This part joins a robot's shoulder reducer to its base and receives the motor unit from below. Heights start at the base's ledge; angles share one zero.

- Base: 118 mm bore; six M5 clearance holes on a 104 mm circle from 15°, screwed from below; a 4 mm dowel on that circle at 45°, 5 mm proud.
- Reducer: seats at 13 mm on an 85 mm spigot, with sixteen M4 threads on a 77 mm circle from 11.25°. An O-ring in its face, 66 mm in bore and 1.5 mm thick, seals against this part.
- Twelve M4 screws on a 102 mm circle from 0° hold the reducer's outer ring to the arm. They are driven from below through this part.
- Motor unit: 64 mm spigot, 7 mm long, with an O-ring; four M4 clearance holes on a 78 mm circle from 22.5°. Its 62.8 mm wave generator must withdraw downward.
- Loads: 305 N m of torque, 90 N m of tilt.
- Grease must stay in.
- 1,500 a year.

Reducer and motor must share one axis, so their two pilots, 85 and 64 mm, are turned in one chucking from 6061-T6 bar. The 64 mm bore also lets the 62.8 mm generator out. A lead-in 1.5 mm long at its mouth keeps the O-ring from being cut.

The body is 13 mm thick under the reducer. All sixteen M4 screws are used: at about 4.5 kN each, 16 × 4.5 × 0.15 × 38.5 = 416 N m by friction, against 305. Their heads are sunk 5 mm, clear of the motor unit.

The motor unit's four threads lie between those screws. They are blind. The sixteen screw holes go right through, but the reducer's O-ring, 69 mm across, seals on the flat face inside both circles, so no grease reaches them.

Outside, a rim 11 mm thick and 117.84 mm across enters the base. It has six M5 threads, a 4.05 mm dowel hole and twelve 7.5 mm ways that pass the heads of the ring screws.

CAD program (CadQuery, mm):

```python
"""Shoulder flange."""

import cadquery as cq

PLAY = 0.04  # off the boss
DOWEL_SLIP = 4.05
SEAT_DEPTH = 2  # of every pilot recess

# a hat-type strain wave unit with its crossed roller bearing
RING_PCD = 102
SPLINE_D = 85
SPLINE_PCD = 77
SCREW = 4

FLANGE_D = 118
FLANGE_RIM = 11
FLANGE_SEAT = 13
FLANGE_BOSS = 94
FLANGE_PCD = 104
ADAPTER_PCD = 78
GENERATOR_WAY = 64

FLANGE_TOP = FLANGE_SEAT + SEAT_DEPTH
EDGE = 0.4  # lead-in on the outside corners
BORE_EDGE = 0.3

rim_r = (FLANGE_D - 0.16) / 2
boss_r = (FLANGE_BOSS - PLAY) / 2
way_r = GENERATOR_WAY / 2
seat_r = SPLINE_D / 2

outside = [
    (rim_r - EDGE, 0),
    (rim_r, EDGE),
    (rim_r, FLANGE_RIM - EDGE),
    (rim_r - EDGE, FLANGE_RIM),
    (boss_r, FLANGE_RIM),
    (boss_r, FLANGE_TOP - EDGE),
    (boss_r - EDGE, FLANGE_TOP),
]
bore = [
    (way_r + 0.6, 0),
    (way_r, 1.2 + BORE_EDGE),
    (way_r, FLANGE_SEAT - BORE_EDGE),
    (way_r + BORE_EDGE, FLANGE_SEAT),
    (seat_r, FLANGE_SEAT),
    (seat_r, FLANGE_TOP - BORE_EDGE),
    (seat_r + BORE_EDGE, FLANGE_TOP),
]

part = (
    cq.Workplane("XZ")
    .polyline(outside + bore[::-1])
    .close()
    .revolve(360, (0, 0, 0), (0, 1, 0))
    .copyWorkplane(cq.Workplane("XY"))
)

# adapter: blind M4 threads, with the tapping drill going deeper
part = part.polarArray(ADAPTER_PCD / 2, 22.5, 360, 4).circle(4 / 2).cutBlind(9.2)
part = part.polarArray(ADAPTER_PCD / 2, 22.5, 360, 4).circle((4 - 0.7) / 2).cutBlind(9.2 + 2.5 * 0.7)

# circular spline: clearance holes, counterbored from below
part = part.polarArray(SPLINE_PCD / 2, 11.25, 360, 16).circle((SCREW + 0.4) / 2).cutBlind(FLANGE_SEAT)
part = part.polarArray(SPLINE_PCD / 2, 11.25, 360, 16).circle(1.5 * (SCREW + 1) / 2).cutBlind(SCREW + 1)

# rim
part = part.polarArray(FLANGE_PCD / 2, 15, 360, 6).circle(5 / 2).cutBlind(FLANGE_RIM)

# ways for the ring screws
part = part.polarArray(RING_PCD / 2, 0, 360, 12).circle(7.5 / 2).cutBlind(FLANGE_RIM)

# dowel
part = part.polarArray(FLANGE_PCD / 2, 45, 360, 1).circle(DOWEL_SLIP / 2).cutBlind(FLANGE_RIM)

result = part
```
